- Keeps rain and dust out of the long gap between a fixed equipment bay and the edge beam of a hood that rolls over it.
- Datum: the bay's upright outer face, and its top edge at height 0. The face runs down to -76.
- With the hood shut, the beam's flat face stands 30 out from the bay at height -4. The beam ends at about -12; where it arrives from above, a rubber bumper under it carries its flat face on down to about -84.
- The beam arrives from above on one side of the bay and from below on the other. One seal must suit both.
- The hood's end plates stand 1452 apart inside; the bay is 1348 long. The gap must be closed right up to the plates.
- Outdoors all year: sun, frost, rain.
- 300 a year, two for each dock.

The gap is 30 wide and its far side moves, so the seal is a flexible lip that the beam bends as it comes. EPDM stands sun and frost. The section is the same all along, which makes it an extruded profile cut to length.

The lip reaches 34 from the bay and is pressed back by 4 when the hood is shut. That takes up errors in both weldments. It tapers from 6 thick near the root to 1.5 at the tip, so it carries its own overhang but gives way easily at the beam, from above or below. Pushed down, its tip sinks by about 12, past the beam's end, and seals on the bumper.

A foot 16 high and 2 thick lies flat on the bay's face and is glued there, with no holes to leak. The piece is 1452 long. It overhangs the bay by 52 at each end and meets the hood's end plates.

CAD program (FreeCAD, mm):

```python
"""Edge seal. y = 0 lies on the bay's face, and z = 0 is the seal's top, 4 below the top edge of that face."""

import math
import FreeCAD as App
import Part
from FreeCAD import Vector

AXIS_Z = 675
HOOD_R = 605
HOOD_L = 1460
RIM_T = 2
SKIN_T = 1.5
END_T = 4
BEAM_DEEP = 20
BEAM_H = 50
BEAM_ANGLE = 2
SKIN_R = HOOD_R - RIM_T
LINING_R = SKIN_R - SKIN_T
HOOD_IN = HOOD_L / 2 - END_T
BEAM_R = math.sqrt(LINING_R**2 - (BEAM_H / 2) ** 2) - BEAM_DEEP / 2
BAY_W = 1100
SEAL_Z = 637
SEAL_T = 2
SEAL_FOOT = 16
LIP_ROOT = 6
LIP_TIP = 1.5
EDGE_PRESS = 4
BAY_Y = BAY_W / 2
BEAM_Y = (BEAM_R - BEAM_DEEP / 2 - (AXIS_Z - SEAL_Z) * math.sin(math.radians(BEAM_ANGLE))) / math.cos(math.radians(BEAM_ANGLE))  # where the lip meets the beam
EDGE_SEAL_L, EDGE_SEAL_REACH = 2 * HOOD_IN, round(BEAM_Y - BAY_Y + EDGE_PRESS)


def seal_section(reach):
    return [(0, 0), (0, -SEAL_FOOT), (SEAL_T, -SEAL_FOOT), (SEAL_T, -LIP_ROOT - SEAL_T), (2 * SEAL_T, -LIP_ROOT), (reach, -LIP_TIP), (reach, 0)]


reach = EDGE_SEAL_REACH
length = EDGE_SEAL_L

points = [Vector(-length / 2, y, z) for y, z in seal_section(reach)]
section = Part.Face(Part.makePolygon(points + [points[0]]))
seal = section.extrude(Vector(length, 0, 0))

result = seal
Part.show(result)
```
